The housing covers a two-plate bench centrifuge, holds its upper bearing and admits plates from above; it shields mains parts, is wiped damp, and must stay within 235 x 210 x 210 mm, 3,000 a year. From the rotor axis and the bench, x rearward, the rotor reaches radius 82 up to z 40 and 79 up to z 145, plates 85.5 wide enter at x -61 to -38 and turn with it, up to z 160.3 at radius 75, the 13 x 5 bearing ends at z 163.5 under 90 N sideways, and a 113 wide lid rests at z 166 on 3 mm pins at x 22.5, y ±10 to ±26, its 2.8 thick arms passing the roof at y ±21.8. A base plate closes it at z 7.5, screwed at (-94, ±45) and (79.5, ±67); other screws seat at (-85.5, ±17, 157.5) for the latch and (29, ±10, 160.5) for the keeper that holds the hinge pins from below, a 10.5 button and a 13 wide lid tongue pass the front at z 145.5 and x -90, and a mains panel stands at x 88.5.

Live parts and many seats in one cover point to flame-retardant ABS, injection moulded with 2.5 mm walls. The body follows the rotor and leans 2 degrees for draft. Below, a skirt spreads out so that the base screws stand 104 mm from the axis, well outside the 82 mm rotor.

The bearing is bonded in a ring under the roof, bored 13.15 mm. 90 N over 13 x 5 mm is 1.4 MPa, which ABS carries. The hinge pins lie in saddles open from below, so the core forms them and no side holes are needed. Only the 11 mm button hole needs a slide.

The lid sits in a recess 4 mm deep. The loading opening is 33 x 95 mm, with notches front and rear that make room for thumb and finger to hold the plate. A rebate half the wall deep locates the base plate, and a notch in the rear wall leaves the mains panel within reach.

The model, in CadQuery:

```python
"""Housing."""

import math
import cadquery as cq

SIDES = (1, -1)
WALL, DRAFT = 2.5, 2
SKIRT_Z, DECK_Z, ROOF_Z = 3.5, 166, 170
BODY = (-94, (-79.5, 58.5), (0, 88), (71, 71), 88)  # at the roof
SKIRT = (-114.5, (-111.5, 40), (0, 95), (87, 73), 95.5)  # at its rim
SHOULDER_R, SHOULDER_Z, SHOULDER_SLOPE = 100, 44.5, 25  # the shoulder is a cone about the rotor's axis
FLAT_X = -93.3  # flat strip down the front, at the roof
OPENING_X, OPENING_W, NOTCH_X, NOTCH_W = (-68, -35), 95, (-80, -22), 32
BUTTON_Z = 145.5
BUTTON_D = 10.5
BUTTON_HOLE = BUTTON_D + 0.5
BASE_SCREWS = [(x, s * y) for x, y in ((-94, 45), (79.5, 67)) for s in SIDES]
BOSS_D, PILOT_D = 6, 2.3  # bosses for 2.9 tapping screws
LID = (-90.5, (-76.5, 56.5), (-32, 49.3), (16, 38))  # front apex, front corner, point on the side, rear corner
RECESS = (-105, (-95, 59.1), *LID[2:])  # the lid's outline, run out through the front wall
TONGUE_W = 13
HINGE_X = 22.5
ARM_Y = 21.8
ARM_T = 2.8
ARM_R = 9.3
PIN_D = 3
PIN_L = 16
PIN_Y = 10
KEEPER_Z = 160.5
KEEPER_SCREWS = [(29, s * 10) for s in SIDES]
LATCH_X = 3.1
EAR_Z = 157.5
LATCH_SCREWS = [(-85.5, s * 17) for s in SIDES]
BEARING_D, BEARING_H = 13, 5  # 686
BASE_Z, BASE_T = 6, 1.5
FLOOR_Z = BASE_Z + BASE_T
PANEL_X, PANEL_W, PANEL_TOP = 88.5, 90, 32


def tan(degrees):
    return math.tan(math.radians(degrees))


def mirrored(points):
    return [*points, *[(x, -y) for x, y in reversed(points)]]


FRONT = cq.Location((FLAT_X + WALL - ROOF_Z * tan(DRAFT), 0, 0), (0, DRAFT, 0))


def outline(arcs):
    """The arcs of a plan; without a back apex, the straight rear is left open."""
    front, corner, side, heel, *back = arcs
    corner_2, side_2, heel_2 = [(x, -y) for x, y in (corner, side, heel)]
    plan = [(corner_2, (front, 0), corner), (corner, side, heel)]
    if back:
        plan.append((heel, (back[0], 0), heel_2))
    plan.append((heel_2, side_2, corner_2))
    return [cq.Edge.makeThreePointArc(*[cq.Vector(x, y, 0) for x, y in points]) for points in plan]


def cone(arc, inset, foot, top, angle, at, sweep=360):
    """The cone that stands on an arc of a plan, or the sector of it about the arc's middle."""
    centre = arc.arcCenter()
    out = arc.positionAt(0.5) - centre
    foot_r, top_r = [arc.radius() - inset - (z - at) * tan(angle) for z in (foot, top)]
    turn = math.degrees(math.atan2(out.y, out.x)) - sweep / 2
    sector = cq.Solid.makeCone(foot_r, top_r, top - foot, angleDegrees=sweep)
    return sector.moved(cq.Location((centre.x, centre.y, foot), (0, 0, turn)))


def drafted(arcs, inset, foot, top, angle, at):
    """A prism that narrows upward by angle, and has the plan's size at height at."""
    first, *others = [cone(arc, inset, foot, top, angle, at) for arc in outline(arcs)]
    prism = cq.Workplane(obj=first)
    for other in others:
        prism = prism.intersect(other)
    if len(arcs) == 4:  # straight rear
        foot_x, top_x = [arcs[3][0] - inset - (z - at) * tan(angle) for z in (foot, top)]
        prism = prism.intersect(
            cq.Workplane("XZ")
            .polyline([(-150, foot), (foot_x, foot), (top_x, top), (-150, top)])
            .close()
            .extrude(150, both=True)
        )
    return prism


def skirt_prism(inset, top):
    """The skirt with its rounded corners, narrowing upward from the rim."""
    plan = cq.Face.makeFromWires(cq.Wire.assembleEdges(outline(SKIRT)))
    plan = plan.fillet2D(14, [v for v in plan.Vertices() if v.X < -100])
    plan = plan.fillet2D(6, [v for v in plan.Vertices() if v.X > 80])
    walls = []
    for arc in plan.Edges():
        sweep = math.degrees(arc.Length() / arc.radius())
        sector = cone(arc, inset, SKIRT_Z, top, 1, SKIRT_Z, sweep)
        walls += [face for face in sector.Faces() if face.geomType() == "CONE"]
    ring = cq.Workplane().newObject(walls)
    caps = [cq.Face.makeFromWires(cq.Wire.assembleEdges(ring.edges(end).vals())) for end in ("<Z", ">Z")]
    return cq.Workplane(obj=cq.Solid.makeSolid(cq.Shell.makeShell(walls + caps)))


def housing_form(inset):
    """The housing's outside (0), or the surface that lies so far inside it."""
    deck, roof = DECK_Z - inset, ROOF_Z - inset
    floor = drafted(BODY, -0.1 - 2 * inset, deck - 3, deck, DRAFT, ROOF_Z).edges(">Z").fillet(1.5)

    # for the lid
    recess = drafted(RECESS, -0.6 - 0.7 * inset, deck - 2, roof, -20, deck)
    recess = recess.edges("not (<Z or >Z)").fillet(2)
    recess = recess.union(
        cq.Workplane("XY", origin=(0, 0, roof)).box(250, 150, 4, centered=(True, True, False))
    )
    if not inset:
        rim = cq.selectors.BoxSelector((-120, -70, roof - 0.1), (120, 70, roof + 0.1))
        recess = recess.edges(rim).fillet(1)
    recess = recess.cut(floor)

    apex = SHOULDER_Z + SHOULDER_R * tan(SHOULDER_SLOPE) - inset / math.cos(math.radians(SHOULDER_SLOPE))
    skirt = skirt_prism(inset, 60).intersect(cq.Solid.makeCone(apex / tan(SHOULDER_SLOPE), 0, apex))
    if not inset:
        skirt = skirt.edges("not (%LINE or <Z or >Z)").fillet(1.5)

    form = drafted(BODY, inset, 30, roof, DRAFT, ROOF_Z)
    if not inset:
        form = form.edges("not (<Z or >Z)").fillet(3)
        form = form.edges(">Z").fillet(2)
    behind_flat = cq.Workplane().box(250, 250, 400, centered=(False, True, True)).val()
    return (
        form.cut(recess)
        .intersect(behind_flat.moved(FRONT * cq.Location((inset - WALL, 0, 0))))
        .union(skirt)
    )


def rear_notch():  # for inlet and power switch
    width, height = PANEL_W - 3, PANEL_TOP - 1
    top = width / 2 - height / tan(87)
    return (
        cq.Workplane("YZ", origin=(PANEL_X, 0, 0))
        .polyline([(-width / 2, 0), (width / 2, 0), (top, height), (-top, height)])
        .close()
        .extrude(40)
        .edges("|X and >Z")
        .fillet(2)
    )


ceiling, hinge_foot = ROOF_Z - WALL, DECK_Z - PIN_D / 2
housing = housing_form(0).cut(housing_form(WALL))

mid_wall = housing_form(WALL / 2)
for x, y in BASE_SCREWS:
    top = SHOULDER_Z - (math.hypot(x, y) - SHOULDER_R) * tan(SHOULDER_SLOPE)
    foot = cq.Vector(x, y, FLOOR_Z)
    boss = cq.Workplane(obj=cq.Solid.makeCone(3.5, 3.85, top - FLOOR_Z + 1, foot)).intersect(mid_wall)
    housing = housing.union(boss).cut(cq.Solid.makeCone(1.5, 1.3, top - FLOOR_Z - 3, foot))

housing = housing.cut(skirt_prism(WALL / 2, FLOOR_Z))  # rebate for the base plate
housing = housing.cut(rear_notch())

# the 686 bearing is bonded into this seat
seat = cq.Workplane("XY", origin=(0, 0, DECK_Z - WALL))
housing = (
    housing.union(cq.Solid.makeCone(8.7, 8.8, BEARING_H, cq.Vector(0, 0, DECK_Z - WALL - BEARING_H)))
    .cut(seat.circle((BEARING_D + 0.15) / 2).extrude(-BEARING_H))
    .cut(seat.circle(5.25).extrude(WALL))
)

for places, foot, top in ((LATCH_SCREWS, EAR_Z, DECK_Z - WALL), (KEEPER_SCREWS, KEEPER_Z, ceiling)):
    for x, y in places:
        housing = housing.union(
            cq.Solid.makeCone(BOSS_D / 2, BOSS_D / 2 + 0.1, top - foot, cq.Vector(x, y, foot))
        )
    housing = housing.cut(
        cq.Workplane("XY", origin=(0, 0, foot)).pushPoints(places).circle(PILOT_D / 2).extrude(top + 1 - foot)
    )

# saddles for the hinge pins
pins = [(HINGE_X, s * (PIN_Y + PIN_L / 2)) for s in SIDES]
under_roof = cq.Workplane("XY", origin=(0, 0, ceiling))
saddles = (
    under_roof.pushPoints([(x - 0.5, y + math.copysign(1, y)) for x, y in pins])
    .rect(PIN_D + 4.5, PIN_L + 2)
    .extrude(hinge_foot - ceiling)
    .cut(under_roof.pushPoints(pins).rect(PIN_D + 0.1, PIN_L + 0.4).extrude(hinge_foot - ceiling))
)
housing = housing.union(saddles)

# slots for the lid's arms
housing = housing.cut(
    cq.Workplane("XY", origin=(0, 0, hinge_foot - 2))
    .pushPoints([(HINGE_X - ARM_R - 0.5 + (ARM_R + 4) / 2, s * ARM_Y) for s in SIDES])
    .rect(ARM_R + 4, ARM_T + 0.7)
    .extrude(10, taper=1)
)

# loading opening with notches for thumb and finger
front, rear = [
    [(x, OPENING_W / 2), (x, NOTCH_W / 2), (notch, NOTCH_W / 5)] for x, notch in zip(OPENING_X, NOTCH_X)
]
opening = (
    cq.Workplane("XY", origin=(0, 0, DECK_Z))
    .polyline(mirrored(rear[::-1] + front))
    .close()
    .extrude(-WALL)
    .edges("|Z")
    .filter(lambda e: abs(e.Center().y) < NOTCH_W)
    .fillet(7)
    .edges("|Z")
    .filter(lambda e: abs(e.Center().y) > NOTCH_W)
    .fillet(2)
)
opening_rim = cq.selectors.BoxSelector(
    (NOTCH_X[0] - 1, -OPENING_W / 2 - 1, DECK_Z - 0.1),
    (NOTCH_X[1] + 1, OPENING_W / 2 + 1, DECK_Z + 0.1),
)
housing = housing.cut(opening).edges(opening_rim).fillet(1)

# slot for the lid's tongue
tongue_slot = cq.Workplane().box(LATCH_X + 0.1, TONGUE_W + 1, 8, centered=(False, True, True)).val()
housing = housing.cut(tongue_slot.moved(FRONT * cq.Location((0, 0, DECK_Z))))

housing = housing.cut(
    cq.Workplane("YZ", origin=(FLAT_X, 0, BUTTON_Z)).circle(BUTTON_HOLE / 2).extrude(4, both=True)
)

result = housing
```
